A robot arm needs 500 inner links a year, each joining a shoulder to an elbow 325 mm away. Take x from the shoulder axis and heights from a plane 1 mm above the fixed stop block. The shoulder bearing's inner ring bears upward at height 25, the elbow's downward at 66. Both have a 35 mm bore, eight 4.5 mm holes on a 45 circle, and a hub journal that reaches 3.9 mm past the height given. Each hub has a hole for a 6 mm dowel, 10 mm from its axis toward +x and in line with one of the eight. The fixed shoulder neck is 104 across up to height 14, its bearing 95 across up to 24.9. The outer arm sweeps above 65. Two stop pins with 18 x 32 mm shanks hang at radius 67, ±10° from the link's middle, and need 13 mm of free neck. One with a 14 x 24 mm shank stands up at x 269.5, with 15 mm free. The drives give 137 and 56 N m at their peaks; the bent elbow twists the link with 25 N m. It should be light.

Twist decides the section. Over the 175 mm between the joints, an open channel with 5 mm walls could turn by about 0.018 rad if its ends were free to warp. Closed to a box it turns by about 0.0001 rad. I therefore mill the link from 6061 plate, 63 mm deep and 66 over its elbow boss, pocket it from below, and cut a 2 mm rebate with ten M4 threads for a lid.

- Walls and top skin are 5 mm, with 5 mm ribs between three pockets. The top is open only at the elbow.
- The outline tapers from 124 to 96 mm, as the bending moment falls toward the elbow.
- A 107 mm recess covers the shoulder bearing with 1.5 mm of play round its neck.
- Bosses 58 across carry the two inner rings, each with a 35 mm bore to centre its hub and a 6 mm dowel hole to clock it.
- Slots round the pin necks leave them room to fold.
- The link is anodised.

The model, in FreeCAD:

```python
"""Inner link."""

import math
import FreeCAD as App
import Part
from FreeCAD import Vector

UP, DOWN = Vector(0, 0, 1), Vector(0, 0, -1)
PITCH = {3: 0.5, 4: 0.7, 5: 0.8, 6: 1, 8: 1.25, 32: 1.5, 36: 1.5}  # ISO coarse threads; 32 and 36 are fine ones, not used here
LEAD_IN = 0.5


class Holes:
    """Like holes that start at the points and run along way. kind: through, blind, tapped, tapped through or reamed."""

    def __init__(self, name, at, way, d, depth, kind="through"):
        self.name = name
        self.at = at
        self.way = way
        self.d = d
        self.depth = depth
        self.kind = kind


def polar(r, angle):
    return r * math.cos(math.radians(angle)), r * math.sin(math.radians(angle))


def lean(height, angle):
    return height * math.tan(math.radians(angle))


def circle_of(count, d, z, first=0.0, x=0.0):
    return [(x + u, v, z) for u, v in (polar(d / 2, first + 360 * k / count) for k in range(count))]


def pairs(xs, y, z):
    return [(x, side * y, z) for x in xs for side in (-1, 1)]


INNER = 325
J2_CRUSH = 5
BEARING_BORE = 35
BEARING_INNER_CIRCLE = 45
HUB_SPIGOT = 4
HUB_DOWEL_R = 10
NECK_D = 104
NECK_GAP = 1.5
LINK_T = 63
LINK_R = (62, 48)
LINK_END = 309
LINK_SEAT, LINK_BOSS_D, LINK_BOSS_H = 25, 58, 3  # faces for the bearings' inner rings
LINK_WALL, LINK_SKIN, LINK_POCKETS, POCKET_R = 5, 5, [(83, 138), (143, 198), (203, 258)], 11
LID_X = 77
LID_T = 2
LID_RIM = 2
LID_R = 6.5
LID_SCREW_IN = 7
ELBOW_POCKET_X, ELBOW_POCKET_D, ELBOW_POCKET_H = 316, 72, 48
KIDNEYS, KIDNEY_R, KIDNEY_W, KIDNEY_ARC = 4, 41, 23, 48  # pockets round the shoulder boss


class StopPin:
    """A soft steel pin, so far from its joint's axis. Its shank is pressed into the link; its neck stands free in a relief."""

    def __init__(self, radius, shank, shank_l, neck, relief):
        self.radius = radius
        self.shank = shank
        self.shank_l = shank_l
        self.neck = neck
        self.relief = relief

    @property
    def sunk(self):
        return self.shank_l + self.relief


J1_PIN, J1_PIN_ANGLE = StopPin(radius=67, shank=18, shank_l=32, neck=16, relief=13), 10  # one to each side of the link's middle
J2_PIN = StopPin(radius=55.5, shank=14, shank_l=24, neck=12, relief=15)
PIN_ROOM = 1
PIN_DRIFT = 6
DOWEL_D = 6
DOWEL_IN = 9
PIN_FIT = 0.02  # the dowel holes are reamed so much under, for a press fit
LID_SCREWS = [p for x in (LINK_POCKETS[0][0], *[end + LINK_WALL / 2 for _, end in LINK_POCKETS], LINK_END)
              for p in pairs((x,), LINK_R[0] - (LINK_R[0] - LINK_R[1]) * x / LINK_END - LID_SCREW_IN, LID_T)]
J1_PINS = [polar(J1_PIN.radius, side * J1_PIN_ANGLE) for side in (-1, 1)]
LINK_HOLES = [
    Holes("shoulder hub screws", circle_of(8, BEARING_INNER_CIRCLE, LINK_SEAT), UP, 4, 12, "tapped"),
    Holes("shoulder stop pins", [(x, y, J1_PIN.relief) for x, y in J1_PINS], UP, J1_PIN.shank, J1_PIN.shank_l, "reamed"),
    Holes("lid screws", LID_SCREWS, UP, 4, 10, "tapped"),
    Holes("shoulder dowel", [(HUB_DOWEL_R, 0, LINK_SEAT + HUB_SPIGOT + 1)], UP, DOWEL_D - PIN_FIT, DOWEL_IN, "reamed"),
    Holes("elbow dowel", [(INNER + HUB_DOWEL_R, 0, LINK_T + LINK_BOSS_H - HUB_SPIGOT - 1)], DOWN, DOWEL_D - PIN_FIT, DOWEL_IN, "reamed"),
    Holes("elbow hub screws", circle_of(8, BEARING_INNER_CIRCLE, LINK_T + LINK_BOSS_H, x=INNER), DOWN, 4, 12, "tapped"),
    Holes("stop pin", [(INNER - J2_PIN.radius, 0, LINK_T - J2_PIN.relief)], DOWN, J2_PIN.shank, J2_PIN.shank_l, "reamed"),
    Holes("drift hole", [(INNER - J2_PIN.radius, 0, LID_T)], UP, PIN_DRIFT, LINK_T - LID_T - J2_PIN.sunk)]


def section(profile):
    """Half the section of a turned profile, given as diameters and heights."""
    points = [Vector(d / 2, 0, z) for d, z in profile]
    return Part.Face(Part.makePolygon(points + points[:1]))


def drill_depth(holes):
    """Diameter of the drill, and how deep its full diameter goes in a blind hole."""
    if holes.kind.startswith("tapped"):
        return holes.d - PITCH[holes.d], holes.depth + 3 * PITCH[holes.d]
    return (holes.d - 0.2, holes.depth + 1) if holes.kind == "reamed" else (holes.d, holes.depth)


def drilling(holes):
    """What one of these holes takes away, downward from z = 0."""
    profile = [(0, 0), (holes.d, 0), (holes.d, -holes.depth)]
    if holes.kind.endswith("through"):
        profile.append((0, -holes.depth))
    else:
        d, depth = drill_depth(holes)
        if d < holes.d:
            profile += [(d, -holes.depth), (d, -depth)]
        profile.append((0, -depth - d / 2 / math.tan(math.radians(70))))
    return section(profile).revolve(Vector(0, 0, 0), UP, 360)


def drill(part, *sets):
    """Cuts these holes into the part."""
    for holes in sets:
        one = drilling(holes)
        one.Placement = App.Placement(Vector(0, 0, 0), App.Rotation(DOWN, holes.way))
        part = part.cut([one.translated(Vector(*at)) for at in holes.at])
    return part


def lobe(length, radii, inset=0.0):
    """A link's outline: two circles and their tangents."""
    r0, r1 = radii[0] - inset, radii[1] - inset
    slant = 90 - math.degrees(math.asin((r0 - r1) / length))
    (x0, y0), (x1, y1) = polar(r0, slant), polar(r1, slant)
    a, b = Vector(x0, -y0, 0), Vector(length + x1, -y1, 0)
    c, d = Vector(length + x1, y1, 0), Vector(x0, y0, 0)
    return Part.Face(Part.Wire([
        Part.LineSegment(a, b).toShape(),
        Part.Arc(b, Vector(length + r1, 0, 0), c).toShape(),
        Part.LineSegment(c, d).toShape(),
        Part.Arc(d, Vector(-r0, 0, 0), a).toShape()]))


def slot(x, half, r, z=0.0):
    """A slot along y, with its end centres at half to each side."""
    a, b = Vector(x + r, -half, z), Vector(x + r, half, z)
    c, d = Vector(x - r, half, z), Vector(x - r, -half, z)
    return Part.Face(Part.Wire([
        Part.LineSegment(a, b).toShape(),
        Part.Arc(b, Vector(x, half + r, z), c).toShape(),
        Part.LineSegment(c, d).toShape(),
        Part.Arc(d, Vector(x, -half - r, z), a).toShape()]))


def lobe_slice(xs, inset, height):
    """The part of the inset link from x to x."""
    box = Part.makeBox(xs[1] - xs[0], 2 * LINK_R[0], height, Vector(xs[0], -LINK_R[0], 0))
    return lobe(LINK_END, LINK_R, inset).extrude(UP * height).common(box)


def mouths(part, *bores):
    """The round edges of these diameters at these heights."""
    return [e for e in part.Edges if isinstance(e.Curve, Part.Circle)
            and any(abs(e.Curve.Radius - d / 2) < 0.001 and abs(e.Curve.Center.z - z) < 0.001 for d, z in bores)]


def shoulder_relief():
    """The two pins fold toward each other."""
    x, y = J1_PINS[1]
    return slot(x, y, (J1_PIN.shank + PIN_ROOM) / 2).extrude(UP * J1_PIN.relief)


def elbow_relief():
    width = J2_PIN.shank + PIN_ROOM
    # the slot is as wide as the pin's shank with room, or as the lid's side asks
    overall = J2_PIN.neck + 2 * math.ceil(lean(J2_PIN.radius, J2_CRUSH))
    return slot(INNER - J2_PIN.radius, (overall - width) / 2, width / 2, LINK_T).extrude(DOWN * J2_PIN.relief)


def lid_recess():
    recess = lobe_slice((LID_X, 2 * LINK_END), LID_RIM, LID_T)
    return recess.makeFillet(LID_R, [e for e in recess.Edges if e.BoundBox.ZLength > LID_T / 2 and e.CenterOfMass.x < LID_X + 1])


def link_pocket(xs):
    pocket = lobe_slice(xs, LINK_WALL, LINK_T - LINK_SKIN)
    return pocket.makeFillet(POCKET_R, [e for e in pocket.Edges if e.BoundBox.ZLength > 1])


def kidney_pockets():
    first = (360 / KIDNEYS - KIDNEY_ARC) / 2
    last, middle = first + KIDNEY_ARC, first + KIDNEY_ARC / 2
    inner, outer = KIDNEY_R - KIDNEY_W / 2, KIDNEY_R + KIDNEY_W / 2

    def point(r, angle):
        return Vector(*polar(r, angle), 0)

    kidney = Part.Face(Part.Wire([
        Part.Arc(point(outer, first), point(outer, middle), point(outer, last)).toShape(),
        Part.Arc(point(outer, last), point(KIDNEY_R, last) + point(KIDNEY_W / 2, last + 90), point(inner, last)).toShape(),
        Part.Arc(point(inner, last), point(inner, middle), point(inner, first)).toShape(),
        Part.Arc(point(inner, first), point(KIDNEY_R, first) + point(KIDNEY_W / 2, first - 90), point(outer, first)).toShape()]))
    pocket = kidney.extrude(UP * (LINK_T - LINK_SKIN))
    return [pocket.rotated(Vector(0, 0, 0), UP, 360 * k / KIDNEYS) for k in range(KIDNEYS)]


link = lobe(LINK_END, LINK_R).extrude(UP * LINK_T)
link = link.cut(Part.makeCylinder(NECK_D / 2 + NECK_GAP, LINK_SEAT + NECK_GAP))  # covers the shoulder bearing
link = link.fuse(Part.makeCylinder(LINK_BOSS_D / 2, NECK_GAP, Vector(0, 0, LINK_SEAT))).removeSplitter()
link = link.cut(Part.makeCylinder(BEARING_BORE / 2, HUB_SPIGOT + 1, Vector(0, 0, LINK_SEAT)))
link = link.fuse(Part.makeCylinder(LINK_BOSS_D / 2, LINK_BOSS_H, Vector(INNER, 0, LINK_T))).removeSplitter()
link = link.cut(Part.makeCylinder(BEARING_BORE / 2, HUB_SPIGOT + 1, Vector(INNER, 0, LINK_T + LINK_BOSS_H - HUB_SPIGOT - 1)))
for pocket in (*map(link_pocket, LINK_POCKETS), *kidney_pockets()):
    link = link.cut(pocket)
link = link.cut(Part.makeCylinder(ELBOW_POCKET_D / 2, ELBOW_POCKET_H, Vector(ELBOW_POCKET_X, 0, 0)))
link = link.cut(lid_recess())
link = link.cut(shoulder_relief())
link = link.cut(elbow_relief())
link = link.makeChamfer(LEAD_IN, mouths(link, (BEARING_BORE, LINK_SEAT), (BEARING_BORE, LINK_T + LINK_BOSS_H)))
link = drill(link, *LINK_HOLES)

result = link
Part.show(result)
```
